Plain bearing for the undriven track wheel of a small robot. Datum: the wheel's inner face, z outward; mm.

- Pressed into a hub with a 10.00 bore, from z −12.7 to 0.
- Beyond the hub sit the wheel (bore 10.1, to z 8) and a plate (bore 10.5, to z 10). The wheel has nothing else to centre it.
- Turns on a fixed, greased steel sleeve of 7.94 diameter, between a washer at z −14.9 and a collar, 9.5 across, at z 10.5.
- End float 0.4; running clearance about 0.04 once pressed in.
- 265 rpm. Load about 30 N, and 150 N with the robot hung on a sill, acting at z 4.
- Grit and dry dust; 300 a year.

Between washer and collar there are 25.4 mm. Less the end float, the bush is 25 mm long.

Phosphor bronze runs well on steel with grease and survives some grit. At 150 N the mean pressure is 150 / (8 × 25) = 0.75 MPa, and the rubbing speed is only 0.11 m/s. The load acts nearer the outer end, so pressure is higher there, but from a low level.

The outside is 10.03 mm, a press fit of 0.03 mm. Pressing closes the bore by about 0.02 mm, so it is made 8.00 mm to leave 0.04 mm on the sleeve. Seat and bore are turned in one chucking to keep them concentric.

A flange of 14 × 2 mm stops the bush against the hub and bears on the washer. The other end passes through wheel and plate. It centres the wheel and stands 0.3 mm proud, so the collar rubs on bronze.

CAD program (FreeCAD, mm):

```python
"""Idler bush. Pressed through the idler's hub; its free end centres the wheel.

Z = 0 is the flange's outer face, at z -14.7 from the wheel's inner face; Z points outward.
"""

import FreeCAD as App
import Part
from FreeCAD import Vector

SMALL_CHAMFER = 0.3
BUSH_D = 10.03
BUSH_BORE = 8
BUSH_LENGTH = 25
BUSH_FLANGE_D, BUSH_FLANGE = 14, 2


def circles_at(part, z):
    return [e for e in part.Edges if isinstance(e.Curve, Part.Circle) and abs(e.CenterOfMass.z - z) < 0.01]


bush = Part.makeCylinder(BUSH_FLANGE_D / 2, BUSH_FLANGE)
bush = bush.fuse(Part.makeCylinder(BUSH_D / 2, BUSH_LENGTH)).removeSplitter()
bush = bush.cut(Part.makeCylinder(BUSH_BORE / 2, BUSH_LENGTH + 2, Vector(0, 0, -1)))
bush = bush.makeChamfer(SMALL_CHAMFER, [*circles_at(bush, 0), *circles_at(bush, BUSH_LENGTH)])

result = bush
Part.show(result)
```
